Design the front part of a laser engraver's carriage, which rolls along a 20 mm square beam. Datum: the beam's axis at the carriage's centre.

- Upper axles at ±30, 20 up: metal sleeves 7.46 mm diameter × 5.9 long, from shoulders 15.5 in front, with washers beyond.
- Lower axle at 0, 20 down: a turning spigot 7.96 × 3.7, same shoulder plane, with a 16 mm wave washer in a 0.7 gap.
- Motor in front, shaft 32 up: 42.3 square, pilot 22 × 2, M3 on a 31 square, 0.29 kg, 0.4 N m, warm.
- Travel ends when the carriage meets stops 38 either side. They span at least 10 to 14 in front, up to 7 above, and see 44 N. The left one holds the home switch: the carriage must press its lever, 11 to 15 in front with its tip 5 up, from 3.4 before the stop.
- A 10 mm conduit crosses from front to back, centred 62 up and 29 to the left. The rear plate's face is 31 behind the shoulders.
- 100 a year.

The motor, axles and cable support stand on one plane, so a flat plate with raised features does the work. It is PETG, printed solid on the motor's face, with support in the lower axle's pocket, whose roof would otherwise sag into the wave washer's gap.

The plate is 6 mm thick, 0.1 mm more than the sleeves are long, so the bolts nip it lightly and then bear on metal. The seats are reamed to 7.5 and 8 mm. Round the lower one, a 17 mm pocket leaves a 3 mm web, and the 3.7 mm spigot stands 0.7 mm proud for the wave washer.

It is 76 mm wide at the motor and narrows to a tongue, 27 mm wide at the lower axle and 24 mm just below it. Strikers at both edges reach inward by 4.5 mm. They overlap the end stop by 3 mm and clear the beam by 1 mm. The left one also presses the home switch's lever.

A 12 mm square arm carries the conduit on two ties and ends 0.5 mm short of the rear plate. PETG softens near 80 °C, so the motor's current must be set with its face temperature measured.

The part in FreeCAD (millimetres):

```python
"""Motor plate. The motor's face is z = 0, 21.5 in front of the beam's axis; Z points back, and Y counts up from that axis. The conduit's arm stands at +X, which is the machine's left."""

import FreeCAD as App
import Part
from FreeCAD import Vector

M3_CLEAR = 3.4
EDGE = 0.3
PLATE_EDGE = 0.8
WHEEL_ROW = 20  # from the beam's axis, up or down to the axles
BEARING_W = 5
SHIM = 1
WHEEL_STACK = 2 * BEARING_W + SHIM
X_SPACER = 10
SLEEVE_D = 7.5
SPIGOT_D = 8
WAVE_SEAT = 17
PULLEY_RISE = 12  # over the upper wheels
MOTOR_HOLES = 31
PILOT_D = 22
SHAFT_RISE = WHEEL_ROW + PULLEY_RISE
X_WHEELBASE = 60
CARRIAGE_W = 76
CARRIAGE_CORNER = 5
CHEEK = WHEEL_STACK / 2 + X_SPACER  # from the beam's axis to either plate
MOTOR_PLATE_T, MOTOR_PLATE_TOP = 6, 57
TONGUE_W, TONGUE_BOTTOM, STRIKER = 24, -32, (6, 8, 4.5)
X_WAVE_WEB = 3
ARM_X = -29
ARM = 12
ARM_TIES = (4, 26)
CONDUIT_D, TIE_BAR, TIE_T, TIE_W, TIE_PLAY = 10, 4, 1, 2.5, 0.3


def axle_seats(wheelbase):
    """Place and diameter of a plate's three reamed seats."""
    return [*(((s * wheelbase / 2, WHEEL_ROW), SLEEVE_D) for s in (-1, 1)), ((0, -WHEEL_ROW), SPIGOT_D)]


def tie_outline(grow):
    """Round the conduit at the origin and the bar that it lies on, toward -Y."""
    r = CONDUIT_D / 2 + grow
    low = -(r + TIE_BAR)
    arc = Part.Arc(Vector(r, 0, 0), Vector(0, r, 0), Vector(-r, 0, 0)).toShape()
    bar = Part.makePolygon([Vector(-r, 0, 0), Vector(-r, low, 0), Vector(r, low, 0), Vector(r, 0, 0)])
    return Part.Face(Part.Wire([arc, *bar.Edges]))


def tie_band(inside, outside, width):
    outer = tie_outline(outside).extrude(Vector(0, 0, width))
    inner = tie_outline(inside).extrude(Vector(0, 0, width))
    return outer.cut(inner).translated(Vector(0, 0, -width / 2))


half, c, top = CARRIAGE_W / 2, CARRIAGE_CORNER, MOTOR_PLATE_TOP
tongue = [(TONGUE_W / 2 - c, TONGUE_BOTTOM), (TONGUE_W / 2, TONGUE_BOTTOM + c), (TONGUE_W / 2 + c, 0), (half, 0)]
outline = [*tongue, (half, top), (c - half, top), (-half, top - c), *[(-x, y) for x, y in reversed(tongue)]]
points = [Vector(x, y, 0) for x, y in outline]
plate = Part.Face(Part.makePolygon(points + points[:1])).extrude(Vector(0, 0, MOTOR_PLATE_T))
plate = plate.makeChamfer(PLATE_EDGE, [e for e in plate.Edges if abs(e.CenterOfMass.z) < 0.001])

# NEMA 17 seat
plate = plate.cut(Part.makeCylinder(PILOT_D / 2 + 0.2, MOTOR_PLATE_T, Vector(0, SHAFT_RISE, 0)))
for sx in (-1, 1):
    for sy in (-1, 1):
        place = Vector(sx * MOTOR_HOLES / 2, SHAFT_RISE + sy * MOTOR_HOLES / 2, 0)
        plate = plate.cut(Part.makeCylinder(M3_CLEAR / 2, MOTOR_PLATE_T, place))

for (x, y), d in axle_seats(X_WHEELBASE):
    plate = plate.cut(Part.makeCylinder(d / 2, MOTOR_PLATE_T, Vector(x, y, 0)))
    plate = plate.cut(Part.makeCone(d / 2, d / 2 + EDGE, EDGE, Vector(x, y, MOTOR_PLATE_T - EDGE)))
plate = plate.cut(Part.makeCylinder(WAVE_SEAT / 2, MOTOR_PLATE_T - X_WAVE_WEB, Vector(0, -WHEEL_ROW, 0)))

for x in (-half, half - STRIKER[0]):  # meet the home switch and the end stop
    plate = plate.fuse(Part.makeBox(*STRIKER, Vector(x, 0, MOTOR_PLATE_T)))
arm = Part.makeBox(ARM, ARM, 2 * CHEEK - 0.5, Vector(-ARM_X - ARM / 2, top - ARM, MOTOR_PLATE_T))
plate = plate.fuse(arm).removeSplitter()

tie_way = tie_band(0, TIE_T + TIE_PLAY, TIE_W + 2 * TIE_PLAY)
for z in ARM_TIES:
    plate = plate.cut(tie_way.translated(Vector(-ARM_X, top + CONDUIT_D / 2, MOTOR_PLATE_T + z)))

result = plate.removeSplitter()
Part.show(result)
```
